We need the block that holds the root end of a cultured muscle. It is glued to a film-covered plate 4.4 mm wide and stays there for the muscle's life.

Measure from the middle of the plate's root edge, on the film, with X toward the far end of the muscle. Two pegs of 0.4 mm stand 0.48 mm out of the film at X 1, Y ±0.8; their spacing may be off by 0.2 mm. The muscle starts as three gel sheets, each 0.4 mm thick, with 3 × 6 holes of 0.35 mm at 0.6 mm pitch, centred on X 1, Y 0. It shrinks to 1.1 mm thick, and its middle must then lie 2.2 mm above the film. From X 2 onward it must be free.

The pull is up to 14 mN, along X and slightly down. The surroundings are sterile medium at 37 °C. Yearly need: 80.

Half the grown muscle is 0.55 mm, so its seat belongs 2.2 − 0.55 = 1.65 mm above the film. That makes a plain block, 2.0 mm long, 3.8 mm wide and 1.65 mm high, printed in resin on its glue face with the pillars up. The resin is a light-cured acrylate, which can leach residues that harm living cells, so 2 µm of vapour-deposited parylene must seal the block before any gel is laid on it.

The pillars repeat the sheets' holes. They are 0.25 mm thick, which leaves 0.1 mm for laying the gel on, and 1.2 mm high, so that all three sheets sit on them. A 0.06 mm chamfer leads each into its hole. Shared among 18 pillars, the pull is under 0.8 mN each.

Two round sockets would jam if the pegs' spacing were off. One socket is round, 0.5 mm, and locates the block. The other is a slot of 0.9 × 0.5 mm that only keeps it square, and together they accept 0.3 mm of error. Both are 0.7 mm deep, so the block seats on its glue face and never on the peg tips.

CAD program (CadQuery, mm):

```python
"""Fixed anchor."""

import cadquery as cq

PEG_X, PEG_Y, PEG_D, PEG_H = 1.0, 0.8, 0.4, 0.5  # pegs that locate film and fixed anchor
LEAD_IN = 0.08  # on pegs and the holes that take them
GLUE_PLAY = 0.1  # on the diameter of a peg
PRINT_PLAY = 0.2  # added to the pegs' height for the depth of their sockets
ANCHOR_W = 3.8
FIXED_L, FIXED_H = 2.0, 1.65
SOCKET_SLOT_L = 0.9  # one peg's socket is round and locates the fixed anchor; the other is a slot and only clocks it
PILLAR_D, PILLAR_H, PILLAR_PITCH = 0.25, 1.2, 0.6
PILLAR_ROWS, PILLAR_COLUMNS = 3, 6
PILLAR_TIP = 0.06  # leads into the gel sheet's holes

anchor = (
    cq.Workplane("XY")
    .box(FIXED_L, ANCHOR_W, FIXED_H, centered=(False, True, False))
    .copyWorkplane(cq.Workplane("XY", origin=(FIXED_L / 2, 0, FIXED_H)))
    .rarray(PILLAR_PITCH, PILLAR_PITCH, PILLAR_ROWS, PILLAR_COLUMNS)
    .circle(PILLAR_D / 2)
    .extrude(PILLAR_H)
    .faces(">Z")
    .edges()
    .chamfer(PILLAR_TIP)
)

socket_d = PEG_D + GLUE_PLAY
anchor = (
    anchor.copyWorkplane(cq.Workplane("XY"))
    .moveTo(PEG_X, -PEG_Y)
    .circle(socket_d / 2)
    .moveTo(PEG_X, PEG_Y)
    .slot2D(SOCKET_SLOT_L, socket_d, 90)
    .cutBlind(PEG_H + PRINT_PLAY)
    .faces("<Z")
    .edges("not (<X or >X or <Y or >Y)")
    .chamfer(LEAD_IN)
)

result = anchor
```
